Behind a robot's left body panel, this guard keeps wheel spray off the electronics. The panel also hangs from it. 200 a year.

Datum: the robot's centre, on top of its base plate; x outward to the left, y forward, z up.

- Base plate: reaches x = 159. M4 screws come up through it at x = 145, y = ±40, ±120 and ±308.
- Rail lugs: at the base plate's edge, x = 161 to 184 and y = ±72, they stand 2 mm above it.
- Electronics and motors: inside x = 136, on the base plate from y = −354 to 370, each unit sealed against spray.
- Wheels: above the base plate, at full lock and bump, they come in to about x = 187 and up to z = 48.
- Body panel, 0.5 kg: blocks on its inside hang under the guard at z = 97. M4 screws come up through them at x = 192.5, y = −297, −150 and 297.
- The panel's inner face at that height: x = 220.5 near the wheels, and 196.5 from y = −50 to 170.
- Panel and guard must come off from below, with the deck in place.
- Wet, with grit.

A foot, a wall and a shelf cover all three tasks, so I fold one sheet twice into a Z. It is 2 mm 5052-H32, which bends without cracking, laser-cut and powder-coated, 630 mm long.

The wall stands at x = 154 to 156. That is 18 mm outside the electronics and motors and about 31 mm inside the wheels' reach. The shelf's underside is at z = 97, well over the tyre's 48. It runs out to 4 mm from the panel and follows its waist, so spray finds only a narrow gap there and the panel can still be adjusted. The guard ends at y = ±315, short of the electronics, so some spray gets round its ends; the units' own seals must keep that out.

All screws come from below, where no hand can hold a nut. The sheet therefore has 5.4 mm holes for pressed-in M4 nuts: six in the foot and three in the shelf. A pressed-in M4 nut needs about 7 mm from its middle to the sheet's edge, or the edge bulges and the nut holds less. The base plate puts the foot's end holes at y = ±308, so the sheet runs to ±315; ending 1 mm sooner, it would leave them only 6. With the screws out, the guard lifts 4 mm, which clears the rail lugs' 2 mm, and slides out sideways.

The panel is light: 0.5 kg at a 3 g shock is 15 N over three screws, so the shelf needs no ribs.

CAD program (CadQuery, mm):

```python
"""Left splash guard.

x runs outward and y to the robot's rear; z is measured from the ground, so the top of the base plate, the brief's datum, is at z = 287.
"""

import math
import cadquery as cq

SIDES = (1, -1)


def grid(us, vs):
    """Points mirrored to both sides of both axes."""
    return [(a, b) for a in sorted({s * u for u in us for s in SIDES}) for b in sorted({s * v for v in vs for s in SIDES})]


SHELL_WALL = 3
HEM_Z = 240
CREASE_Z = 410
TUMBLE = 48  # how far the skin tucks in from the crease to the hem
FLANK_X, WAIST_X, NOSE_Y, TAIL_Y = 231, 207, 484, -454
CREASE = [(0, NOSE_Y), (125, 468), (FLANK_X, 356), (FLANK_X, 275), (WAIST_X, 170), (WAIST_X, -50), (FLANK_X, -125), (FLANK_X, -322), (172, -390), (0, TAIL_Y)]
NOSE_SEAM = 2
TAIL_SEAM = 8
INSIDE = SHELL_WALL + 0.05
SHELF_Z = 384
BLOCK_REACH = 28
FLANK_BLOCKS = (-297, -150, 297)  # where a key reaches them from the wheel arches
CLINCH_HOLE = 5.4
FRAME_Z = (125, 281)
BASE_T = 6
BASE_Z = FRAME_Z[1] + BASE_T
GUARD_X, GUARD_Y, SHEET_T, GUARD_SCREWS = 155, 315, 2, grid([145], [40, 120, 308])  # the end nuts need 7 from their middle to the sheet's end


def shelf_x(crease_x):
    """Where the inside of a flank passes the shelf."""
    return crease_x - TUMBLE * (CREASE_Z - SHELF_Z) / (CREASE_Z - HEM_Z) - INSIDE * math.hypot(1, TUMBLE / (CREASE_Z - HEM_Z))


def splash_guard(side):
    """Drawn on the right; the left one is turned into place, so its shelf runs the other way."""
    inner, outer = SHEET_T, 2 * SHEET_T  # bend radii
    left, right = GUARD_X - SHEET_T / 2, GUARD_X + SHEET_T / 2
    foot_top, shelf_top = BASE_Z + SHEET_T, SHELF_Z + SHEET_T

    sheet = (
        cq.Workplane("XZ")
        .moveTo(138, BASE_Z)
        .lineTo(right - outer, BASE_Z)
        .tangentArcPoint((right, BASE_Z + outer), relative=False)
        .lineTo(right, SHELF_Z - inner)
        .tangentArcPoint((right + inner, SHELF_Z), relative=False)
        .lineTo(220, SHELF_Z)
        .lineTo(220, shelf_top)
        .lineTo(left + outer, shelf_top)
        .tangentArcPoint((left, shelf_top - outer), relative=False)
        .lineTo(left, foot_top + inner)
        .tangentArcPoint((left - inner, foot_top), relative=False)
        .lineTo(138, foot_top)
        .close()
        .extrude(GUARD_Y, both=True)
    )

    edge = [(shelf_x(x) - 4, side * max(-GUARD_Y, min(GUARD_Y, y))) for x, y in CREASE[NOSE_SEAM:TAIL_SEAM]]
    outline = (
        cq.Workplane("XY", origin=(0, 0, BASE_Z))
        .polyline([(100, side * GUARD_Y), *edge, (100, -side * GUARD_Y)])
        .close()
        .extrude(shelf_top - BASE_Z)
    )

    foot_holes = (
        cq.Workplane("XY", origin=(0, 0, BASE_Z))
        .pushPoints([(x, y) for x, y in GUARD_SCREWS if x > 0])
        .circle(CLINCH_HOLE / 2)
        .extrude(SHEET_T)
    )
    shelf_holes = (
        cq.Workplane("XY", origin=(0, 0, SHELF_Z))
        .pushPoints([(shelf_x(FLANK_X) - BLOCK_REACH, side * y) for y in FLANK_BLOCKS])
        .circle(CLINCH_HOLE / 2)
        .extrude(SHEET_T)
    )
    return sheet.intersect(outline).cut(foot_holes).cut(shelf_holes)


result = splash_guard(-1)
```
